The catch keeps a switch box's door shut while the switch is on. It turns with a stud that has a 7 mm knurled end. Take the stud's axis as datum, x toward the door, z up.

The door carries a level keeper, 3 thick, from z 0 to 3. Its bar runs from x 48 to 54, with a 10 mm window beyond. The catch must drop into the window, and ride over the bar if the door is shut late.

When off, a cam of 38 radius, centred at (10, -64), must hold the catch up clear of the keeper; once the cam turns, its rim leaves and a light spring drops the catch. That spring's 1.2 mm leg hooks into the catch 14 from the datum. A tab on a neighbouring lever, 13 to 19 from the datum and 119° below x with the door shut, is there to limit its swing.

Someone may pull the door with 150 N. 3,000 a year.

Everything the catch touches lies in one plane, so it is a flat 3 mm S355 plate, laser-cut and zinc-plated, with no bends.

From an 18 mm radius hub an arm 11 deep reaches out to a hook. The hook's face stands at x 55, 1 mm beyond the bar, and drops 4.5 below the arm, right through the keeper. Its nose slopes, so a closing door lifts it.

The pull acts only about 1.5 mm above the axis and tends to turn the hook further down, not out. At 150 N the arm sees about 22 MPa.

A lobe of 5 mm radius rests on the cam's rim when off and holds the arm 6.5° up. The hook then clears the keeper by 1.7 mm.

The hub has a 6.8 hole for the knurl, a 3 mm hole for the spring's leg, and a notch round the lever's tab that limits the swing.

The model, in build123d:

```python
"""Door catch, drawn as it stands when off, with its arm 6.5 degrees up; the brief's z is Y here.
Its spring drops the hook behind the keeper's bar as soon as the cam's rim leaves the lobe; its notch limits its swing."""

from math import cos, radians, sin
from build123d import *

PLATE = 3
PIVOT = Vector(51, 339)
HANDLE_ANGLE = -48
DEAD_CENTRE = 68
DRIVE_ANGLE = HANDLE_ANGLE + 180
DRIVE_T = 2.5
DRIVE_R = 24
DRIVE_W = 12
ANCHOR_ANGLE = -64
STUD = Vector(41, 403)
STUD_KNURL = 7
RIM_R, CATCH_LIFT, LOBE_ANGLE, LOBE_R, CATCH_PLAY = 38, 6.5, 68, 5, (-9.5, 2.5)
TAIL_ANGLE = -119
STOP_TAB = (13, 19)
KEEPER_BAR = (89, 95)
COIL_HOLE_D = 3


def polar(length, angle):
    return Vector(length * cos(radians(angle)), length * sin(radians(angle)))


def turned(point, angle):
    return Vector(point).rotate(Axis.Z, angle)


CRANK_ANGLE = ANCHOR_ANGLE - DEAD_CENTRE
TORSION = {  # coil radius, wire, the hole that one leg hooks into, the corner that the other leg bears on
    "Handle spring": (14, 1.4, polar(20, CRANK_ANGLE), turned((DRIVE_R - DRIVE_T / 2, -DRIVE_W / 2), DRIVE_ANGLE)),
    "Catch spring": (6, 1.2, Vector(14, 0), turned((STOP_TAB[0], -PLATE), TAIL_ANGLE))}
SUB = Mode.SUBTRACT


def outline(*corners):
    """Polygon; a third number rounds that corner."""
    with BuildSketch() as face:
        Polygon(*[corner[:2] for corner in corners], align=None)
        for x, y, r in (corner for corner in corners if len(corner) == 3):
            fillet(face.vertices().sort_by_distance((x, y))[0], r)
    return face.sketch


def slot(start, end, width):
    with BuildSketch() as face:
        SlotCenterPoint((Vector(start) + Vector(end)) / 2, end, width)
    return face.sketch


hook, sweep_ends = KEEPER_BAR[1] + 1 - STUD.X, [TAIL_ANGLE - play for play in CATCH_PLAY]
near, far = STOP_TAB[0] - 1, STOP_TAB[1] + 2
with BuildPart() as catch:
    with BuildSketch():
        Circle(18)
        add(outline((0, PLATE), (hook, PLATE), (hook, -1.5), (hook + 1.5, -1.5), (hook + 13, 7), (hook + 13, 14, 3), (0, 14)), rotation=CATCH_LIFT)
        add(slot((0, 0), PIVOT + polar(RIM_R + LOBE_R, LOBE_ANGLE) - STUD, 2 * LOBE_R))
        Polygon(*[turned((x, -PLATE), sweep_ends[1]) for x in (near, far)], *[turned((x, 0), sweep_ends[0]) for x in (far, near)], align=None, mode=SUB)
        Circle(STUD_KNURL / 2 - 0.1, mode=SUB)
        with Locations(TORSION["Catch spring"][2]):
            Circle(COIL_HOLE_D / 2, mode=SUB)
    extrude(amount=PLATE)

result = catch.part
```
